A vertical ball screw lifts a glue head, and this part holds the screw's upper bearings in the axis housing. The datum is the screw's axis. The housing's flat back wall lies 30 mm behind it, with two 6 mm pins at 15 mm to either side and clearance holes for M4 at 6 mm, all on one level. Between the ribs on the side walls is 68 mm, and the front is free for 29 mm. Two bearings of 8 x 22 x 7 mm sit together under a flat plate with M3 holes on a 24 mm square, which must clamp their outer rings. Peak thrust is 670 N. Below, a polyurethane buffer with an M3 stud hangs 28 mm to the right and 2 mm forward. A 1 mm thick flag, 21 mm to the left and reaching from 4 mm in front of the axis to 22 mm behind it, may rise 4 mm past the part's lower face in a crash. Make 240 a year.

Thrust acts 30 mm from the wall: 670 N x 30 mm = 20 N m. The part needs height against that wall and an accurate bore, so it is milled from 6061-T6 plate and then stood up for the holes in its back.

It is 66 mm wide and 18 mm high. Prying over half that height gives 20/0.009 = 2.2 kN, or 1.1 kN for each of two M4 screws. The pins set the position and carry the thrust in shear. The left one sits in a reamed 6.02 mm hole, the right one in a slot 6.02 mm high and 8 mm long, lying sideways, which still carries its share of the thrust. With two round holes not every block would go on: a 6 m6 pin measures up to 6.012 mm, so the 30 mm between the pins and between the holes would have to agree within 0.008 mm, while reamed holes commonly scatter by 0.02 mm.

The 22 mm bore is 13.5 mm deep, so the 14 mm bearing pair stands 0.5 mm proud and the plate clamps the bearings, not the block. Below it an 18 mm hole leaves a shoulder for the outer ring.

The underside has an M3 thread for the buffer and a slot of 7 x 34 mm, 5 mm deep, which takes the rising flag.

CAD program (build123d, mm):

```python
"""Bearing block."""

from build123d import *

def grid(us, vs):
    return [(u, v) for u in us for v in vs]


def both(offset, middle=0):
    return (middle - offset, middle + offset)


PITCH = {3: 0.5, 4: 0.7, 5: 0.8, 6: 1, 8: 1.25, 16: 2}
TAP_DRILL = {3: 2.5, 4: 3.3, 5: 4.2, 6: 5, 8: 6.8, 16: 14}
LEAD_IN = 0.5
PIN_D = 6
PIN_SLIP = 6.02
PIN_DEPTH = 7
PIN_FLOAT = 1  # each way along the second dowel's slot
REAM_STOCK = 0.2
FLAG_SPAN = (8, 34)
MODULE_WALL = 62
SCREW_Y = 32
SCREW_BEARING = (8, 22, 7)
BEARING_BLOCK_T = 18
BULKHEAD_HALF, BULKHEAD_SCREW, BULKHEAD_PIN, RETAINER_SCREWS, Z_SENSOR_X, Z_BUFFER = 33, 6, 15, grid(both(12), both(12)), -21, (28, 30)
BEARING_PROUD = 0.5
FLAG_RELIEF, FLAG_RELIEF_DEPTH = (7, 34), 5
WAY = {"+X": (1, 0, 0), "-X": (-1, 0, 0), "+Y": (0, 1, 0), "-Y": (0, -1, 0), "+Z": (0, 0, 1), "-Z": (0, 0, -1)}
CENTRE, CUT = [(0, 0)], Mode.SUBTRACT


def point(axis, level, uv):
    k = "XYZ".index(axis[-1])
    return Vector(*uv[:k], level, *uv[k:2])


def on(face, level, pattern=CENTRE):
    """Places on a face, with their z pointing out of it."""
    return [Plane(point(face, level, uv), z_dir=WAY[face]).location for uv in pattern]


def shifted(pattern, u=0, v=0):
    return [(a + u, b + v, *r) for a, b, *r in pattern]


def rectangle(us, vs, r=0):
    return [(us[0], vs[0], r), (us[1], vs[0], r), (us[1], vs[1], r), (us[0], vs[1], r)]


def prism(axis, span, corners, mode=Mode.ADD):
    """Sketches the corners (u, v, and a fillet radius if any) and extrudes them along the axis."""
    sketch = Face(Wire.make_polygon([point(axis, min(span), c) for c in corners]))
    for c in corners:
        if len(c) > 2 and c[2]:
            sketch = sketch.fillet_2d(c[2], [sketch.vertices().sort_by_distance(point(axis, min(span), c))[0]])
    extrude(sketch, abs(span[1] - span[0]), dir=WAY["+" + axis], mode=mode)


def slots(axis, span, width, length, pattern, along):
    planes = [Plane(point(axis, min(span), uv), WAY["+" + along], WAY["+" + axis]) for uv in pattern]
    with BuildSketch(*planes, mode=Mode.PRIVATE) as sketch:
        SlotOverall(length, width)
    extrude(sketch.sketch, abs(span[1] - span[0]), dir=WAY["+" + axis], mode=CUT)


def holes(d, depth, places):
    with Locations(*places):
        Cylinder(d / 2, depth, align=(Align.CENTER, Align.CENTER, Align.MAX), mode=CUT)


def sinks(d, mouth, places):
    with Locations(*places):
        Cone(d / 2, mouth / 2, (mouth - d) / 2, align=(Align.CENTER, Align.CENTER, Align.MAX), mode=CUT)


def seats(d, depth, places):
    holes(d, depth, places)
    sinks(d, d + 2 * LEAD_IN, places)


def tapped(m, depth, places, blind=False):
    holes(m, depth, places)
    if blind:
        holes(TAP_DRILL[m], depth + 2 * PITCH[m], places)


def dowelled(places):
    """Blind reamed holes in which a dowel slides."""
    seats(PIN_SLIP, PIN_DEPTH, places)
    holes(PIN_D - REAM_STOCK, PIN_DEPTH + 1, places)


def dowel_slot(face, level, uv):
    """A blind slot along x for the second dowel, so the distance between the two may scatter."""
    for width, deep, taper in ((PIN_SLIP, PIN_DEPTH, 0), (PIN_SLIP + 2 * LEAD_IN, 2 * LEAD_IN, 45)):
        with BuildSketch(Plane(point(face, level, uv), WAY["+X"], WAY[face]), mode=Mode.PRIVATE) as sketch:
            SlotCenterToCenter(2 * PIN_FLOAT, width)
        extrude(sketch.sketch, -deep, taper=taper, mode=CUT)


back = MODULE_WALL - SCREW_Y
with BuildPart() as housing:
    prism("Z", (0, BEARING_BLOCK_T), rectangle(both(BULKHEAD_HALF), (-18, back), 2))
    seats(SCREW_BEARING[1], 2 * SCREW_BEARING[2] - BEARING_PROUD, on("+Z", BEARING_BLOCK_T))
    holes(18, BEARING_BLOCK_T, on("-Z", 0))
    tapped(3, 8, on("+Z", BEARING_BLOCK_T, RETAINER_SCREWS), blind=True)
    tapped(3, 5, on("-Z", 0, shifted([Z_BUFFER], 0, -SCREW_Y)), blind=True)
    slots("Z", (0, FLAG_RELIEF_DEPTH), *FLAG_RELIEF, [(Z_SENSOR_X, back - sum(FLAG_SPAN) / 2)], "Y")  # takes the home flag as the buffer gives
    tapped(4, 11, on("+Y", back, grid(both(BULKHEAD_SCREW), [BEARING_BLOCK_T / 2])), blind=True)
    dowelled(on("+Y", back, [(-BULKHEAD_PIN, BEARING_BLOCK_T / 2)]))
    dowel_slot("+Y", back, (BULKHEAD_PIN, BEARING_BLOCK_T / 2))

result = housing.part
```
